A pneumatic actuator has a service window for two clamp screws. Design a cover that keeps dust out and comes off by hand.

- Window: 18 × 5 mm with round ends, in a flat aluminium face.
- A lever turns behind it, never nearer than 10 mm to the face.
- Two M5 lock nuts, 8 mm across flats, stand on the same face. Their centres are 7.5 mm to one side of the window's long centre line and 9.5 mm either way from its middle. They may stop at any angle.
- No air pressure behind it; 5 to 60 °C; traces of grease.
- It must stay in with the window facing down.
- 3,000 a year.

A push-in plug needs no screws and can be pulled out by hand, so this is one compression moulding in nitrile, which tolerates the grease.

The plug is 3 mm long, far short of the lever, and 0.15 mm oversize all round. That squeeze holds it with the window facing down. A 0.6 mm chamfer starts it into the slot.

The flange is 19.5 × 6 mm and 1 mm thick: 0.5 mm of cover along the long sides and 0.75 mm at the ends. Its corners have a 2.3 mm radius because of the nuts. A nut's corner can come within 2.9 mm of the window's centre line, while a square flange corner would reach 3 mm and touch it. The upper edge is rounded by 0.5 mm. The mould parts under the flange.

CAD program (OpenSCAD, mm):

```openscad
// Rubber cap.

$fn = 96;

window_len = 18;
window_w = 5;
cap_len = 19.5;
cap_w = 6;
cap_t = 1;
cap_corner = 2.3;
cap_edge = 0.5;
plug_len = 3;
plug_squeeze = 0.15;
plug_chamfer = 0.6;
eps = 0.01;

// One corner of the cap, with its top edge rounded
module cap_post() {
    rotate_extrude()
        hull() {
            square([cap_corner, cap_t - cap_edge]);
            square([cap_corner - cap_edge, cap_t]);
            translate([cap_corner - cap_edge, cap_t - cap_edge])
                circle(r = cap_edge);
        }
}

module cap_plate() {
    hull()
        for (x = [-1, 1], y = [-1, 1])
            translate([x * (cap_len / 2 - cap_corner), y * (cap_w / 2 - cap_corner), 0])
                cap_post();
}

// Slot-shaped plug, chamfered at its lower end and sunk into the cap by eps
module plug() {
    length = window_len + 2 * plug_squeeze;
    r = window_w / 2 + plug_squeeze;
    hull()
        for (x = [-1, 1])
            translate([x * (length / 2 - r), 0, -plug_len]) {
                cylinder(h = plug_chamfer, r1 = r - plug_chamfer, r2 = r);
                translate([0, 0, plug_chamfer])
                    cylinder(h = plug_len - plug_chamfer + eps, r = r);
            }
}

union() {
    cap_plate();
    plug();
}
```
